A robot's foot slides on this rod. Heights are from the rod's lower end.

It runs 40.5 mm in a sleeve of 17.3 mm bore; fully out, the sleeve's lower edge is at 76 mm. The sleeve's mouth, a 45° chamfer, must stop it there. Fully in, it meets a fixed lid at 116 mm. From the lid hang a post, 8.6 mm across and 46 mm long, and two opposite keys, 3 mm wide, starting 9.6 mm from the axis, inside a 25.2 mm round guide. The keys must stop rotation throughout.

A spring round the post, 11.5 mm across and 85 mm long when the foot is in, pushes out with 42 N. A 0.6 mm line down the middle pulls in; it is tied round a 2 x 12 mm steel pin. A rubber ferrule for 17 mm tube covers the lowest 22 mm. At 26.5 mm some rods carry a fork on one M3 screw, which enters a quarter turn round from the keys.

The sole, 5 mm below the rod, takes 5.6 N sideways. Make six a year.

Sleeve and ferrule both ask for 17 mm, so the work is inside. A 12.3 mm bore takes the spring and ends 85 mm below the top. It leaves a 2.35 mm wall. With the foot out, the side load bends the rod with 5.6 N × 81 mm = 450 N mm. Over the tube's section modulus of 350 mm³ that is 1.3 MPa, low enough for PLA even across its layers. So it prints upright and slides on round layers.

A 24 mm collar at the top carries two 3.6 mm keyways, flared where the keys enter. Its underside is a 45° cone, which matches the sleeve's mouth and prints without support.

Below the spring seat a 2.6 mm passage leads the line to a pocket for its knot, 5 mm across. A cross slot holds the pin, and the ferrule shuts it in. The fork's insert gets a 4 mm hole, 6 mm deep, in every rod, so one pattern serves all.

The model, in CadQuery:

```python
"""Foot stem. Z points up, and Z = 0 lies 157 mm above the rod's lower end."""

import cadquery as cq

INSERT_D = 4
INSERT_HOLE = 6
PLAY = 0.3  # a side, where prints slide
LEAD_IN = 0.8
KEY_W = 3
KEY_EDGE = 9.6
STEM_D, STEM_BOTTOM = 17, -157
STEM_TOP, COLLAR_D, COLLAR_H = -41, 24, 4
COLLAR_ROOT = STEM_TOP - COLLAR_H - (COLLAR_D - STEM_D) / 2
SPRING_D = 11.5
SPRING_SEAT = -126
LINE_WAY = 2.6
KNOT_D, KNOT_ROOM = 5, 7
ANCHOR_D, ANCHOR_LENGTH, ANCHOR_Z = 2, 12, STEM_BOTTOM + 2
FORK_Z = -130.5


def mirrored(half):
    return [*half, *((-x, y) for x, y in reversed(half))]


r, collar, bore, way = STEM_D / 2, COLLAR_D / 2, SPRING_D / 2 + 0.4, LINE_WAY / 2
knot, keyway, slot = STEM_BOTTOM + KNOT_ROOM, KEY_W / 2 + PLAY, ANCHOR_D + PLAY
stem = (
    cq.Workplane("XZ")
    .polyline([(KNOT_D / 2, STEM_BOTTOM), (r - 0.5, STEM_BOTTOM), (r, STEM_BOTTOM + 0.8), (r, COLLAR_ROOT), (collar, STEM_TOP - COLLAR_H), (collar, STEM_TOP),
               (bore + 0.5, STEM_TOP), (bore, STEM_TOP - 0.5), (bore, SPRING_SEAT), (way, SPRING_SEAT), (way, knot + 2), (KNOT_D / 2, knot)])
    .close()
    .revolve(360, (0, 0, 0), (0, 1, 0))
)

# Keyways for the lid's keys, flared where those enter
for side in (-1, 1):
    stem = stem.cut(
        cq.Workplane("XZ", origin=(0, side * (KEY_EDGE - PLAY), 0))
        .polyline(mirrored([(keyway, COLLAR_ROOT), (keyway, STEM_TOP - LEAD_IN), (keyway + LEAD_IN, STEM_TOP)]))
        .close()
        .extrude(-side * collar)
    )

# Seat for the steel pin that the line is tied round; the rubber foot shuts it in
stem = stem.cut(
    cq.Workplane("XY", origin=(0, 0, ANCHOR_Z - ANCHOR_D))
    .box(slot, ANCHOR_LENGTH + 2 * PLAY, 3 * ANCHOR_D)
    .edges("|Y")
    .fillet(slot / 2 - 0.1)
)

# Hole for the grip fork's insert
stem = stem.cut(
    cq.Workplane("YZ", origin=(r, 0, FORK_Z))
    .circle(INSERT_D / 2)
    .extrude(-INSERT_HOLE)
)

result = stem
```
